Most of the electrics of an indoor robot sit on one tray, tested on the bench and slid in from the rear. The datum is the centre of its mounts.
- Mounts: four rubber mounts with M6 threads at ±232.5 lengthwise and ±130 across.
- The way in passes between posts 330 mm apart.
- Units, by M4 hole spacing, then body width: two servo drives 136 × 56, 76; computer 146 × 84, 110; safety controller 114 × 70, 90; converter 112 × 44, 62; two contactors 62, 46; fuse holder 82, 34; busbar 76, 24; reserve battery 94, 46.
- Circuit board, 140 × 90 mm: six standoffs with 4.2 mm shanks, in two rows 80 apart at 65 mm spacing.
- Load: the units weigh 4 kg. Each must come off from above by itself.
- Where the units go is up to you.
- Quantity: 100 a year.

Units that come off from above rule out loose nuts underneath, so the plate itself is tapped: 30 M4 holes. In 6 mm of 6061-T6 each has 1.5 diameters of thread, which 3 mm sheet would halve.

The same thickness gives the stiffness. Plate and units weigh about 6.5 kg, and over the 465 mm between mounts that sags 0.2 mm. The circuit board is held at six points and would bend with a softer tray.

The plate is 495 × 306 mm. That reaches 15 mm past the mounts lengthwise, holds all the units in one layer, and leaves 12 mm each side between the posts. The mounts take 6.6 mm holes, and six 4.2 mm holes take the board's standoffs as a press fit. The outline is laser cut flat with 10 mm corners, then drilled and tapped.

The part in FreeCAD (millimetres):

```python
"""Electronics plate. The centre of its mounts is at x = -67.5, y = 0; the rear is +x, and the top face is z = 0."""

import FreeCAD as App
import Part
from FreeCAD import Vector

CLEAR = {3: 3.4, 4: 4.5, 5: 5.5, 6: 6.6, 8: 9, 10: 11}  # ISO 273 medium


def grid(xs, ys):
    return [(x, y) for x in xs for y in ys]


def pair(half, middle=0):
    return (middle - half, middle + half)


NOSE = -510
TAIL = 265
SKIN = 3
SKIRT_T = 2
SIDE_T = 10
POST_L = 65
FRONT_POST_L = 95
FRONT_WALL_X = NOSE + SKIN + SKIRT_T + FRONT_POST_L
REAR_WALL_X = TAIL - SKIN - SKIRT_T - POST_L
SHELF_HOLES = grid([20], pair(130))
ROCKER_GAP = 70
ROCKER_X = FRONT_WALL_X + SIDE_T + ROCKER_GAP / 2
BACK_WALL_X = ROCKER_X + ROCKER_GAP / 2
MOUNTS = grid((BACK_WALL_X + SIDE_T + SHELF_HOLES[0][0], REAR_WALL_X - SIDE_T - SHELF_HOLES[0][0]), [y for _, y in SHELF_HOLES])
EPLATE_X, EPLATE_Y, EPLATE_T = (-315, 180), 153, 6
UNITS = {  # body length, width, height; screw places on its foot; places on the plate
    "Servo drive": ((120, 76, 35), grid(pair(68), pair(28)), grid([-205], pair(108))),
    "Computer": ((130, 110, 52), grid(pair(73), pair(42)), [(-205, 0)]),
    "Safety controller": ((100, 90, 60), grid(pair(57), pair(35)), [(-55, 100)]),
    "Contactor": ((46, 46, 58), grid(pair(31), [0]), [(-80, -115), (-80, -50)]),
    "Fuse holder": ((66, 34, 30), grid(pair(41), [0]), [(60, -130)]),
    "Converter": ((96, 62, 32), grid(pair(56), pair(22)), [(70, -72)]),
    "Minus bar": ((60, 24, 22), grid(pair(38), [0]), [(-70, 15)]),
    "Reserve battery": ((80, 46, 40), grid(pair(47), [0]), [(110, -10)]),
}
STANDOFF_D = 4.2
SAFETY_AT = (92, 68)
SAFETY_HOLES = grid((-65, 0, 65), pair(40))


def holes(diameter, spots):
    return [Part.makeCylinder(diameter / 2, EPLATE_T + 2, Vector(x, y, -EPLATE_T - 1)) for x, y in spots]


UNIT_SCREWS = [(x + dx, y + dy) for _, feet, spots in UNITS.values() for x, y in spots for dx, dy in feet]
STANDOFF_SPOTS = [(SAFETY_AT[0] + x, SAFETY_AT[1] + y) for x, y in SAFETY_HOLES]

part = Part.makeBox(EPLATE_X[1] - EPLATE_X[0], 2 * EPLATE_Y, EPLATE_T, Vector(EPLATE_X[0], -EPLATE_Y, -EPLATE_T))
part = part.makeFillet(10, [e for e in part.Edges if e.BoundBox.ZLength > EPLATE_T / 2])
part = part.cut(holes(CLEAR[6], MOUNTS) + holes(4, UNIT_SCREWS) + holes(STANDOFF_D, STANDOFF_SPOTS))

result = part
Part.show(result)
```
